A quadcopter's body stands on four of these above a flat guard frame, 54 mm from the frame's upper face to the underside of the body's laminate floor. The frame is 3 mm thick with a 9 mm lug, the floor and the arm above it are 8 mm thick together with the plate on top, and all have 3.2 mm clearance on the part's axis. When the aircraft is caught, the upper seat takes a bending moment estimated at 790 N mm; screw heads 5.7 mm across stand 10.3 mm from the axis there, the part must come off with hand tools, and 80 a year are wanted.

Bending at the upper seat decides the shape. I turn the post from aluminium 7075, 6 mm in diameter, and widen its upper end to a 10 mm flange. The flange clears the screw heads by 10.3 − 2.85 − 5 = 2.4 mm.

A steel M3 stud tightened to 0.6 N m pulls with about 0.6 / (0.2 x 0.003) = 1000 N. On the flange's 9.4 mm face that is 16 MPa on the laminate; a plain 6 mm end would press with 67 MPa. The joint starts to open at 1000 x (9.4² + 3.2²) / (8 x 9.4) = 1,300 N mm, against 790.

A 45° cone leads from flange to shank. Below it, round the thread, the stress is 790 / 19.9 = 40 MPa.

Both ends are tapped M3, 7 mm deep. The lower end stays at 6 mm to sit on the 9 mm lug, and has two flats, 5 mm across, for a spanner.

CAD program (CadQuery, mm):

```python
"""Lower post."""

import cadquery as cq

M3 = 3
M3_PITCH = 0.5
POST_D = 6
POST_CHAMFER = 0.3
POST_THREAD, POST_HOLE = 7, 18  # depth of thread and of its hole
FLANGE_D, FLANGE_T = 10, 1  # bears on the laminate with 16 MPa, and stays shut to 1300 N mm, of which the catch asks 790
FLATS = 5
FLATS_L = 4
LOWER_POST_L = 54

r, rim, c = POST_D / 2, FLANGE_D / 2, POST_CHAMFER
length = LOWER_POST_L

post = (
    cq.Workplane("XZ")
    .polyline([
        (0, 0),
        (r - c, 0),
        (r, c),
        (r, length - FLANGE_T - (rim - r)),
        (rim, length - FLANGE_T),
        (rim, length - c),
        (rim - c, length),
        (0, length),
    ])
    .close()
    .revolve(360, (0, 0), (0, 1))
)

flats = (
    cq.Workplane("XY")
    .rarray(1, FLATS + FLANGE_D, 1, 2)
    .rect(FLANGE_D, FLANGE_D)
    .extrude(FLATS_L)
)

result = (
    post.cut(flats)
    .faces("<Z").workplane(origin=(0, 0, 0))
    .cboreHole(M3 - M3_PITCH, M3, POST_THREAD, POST_HOLE)
    .faces(">Z").workplane(origin=(0, 0, length))
    .cboreHole(M3 - M3_PITCH, M3, POST_THREAD, POST_HOLE)
)
```
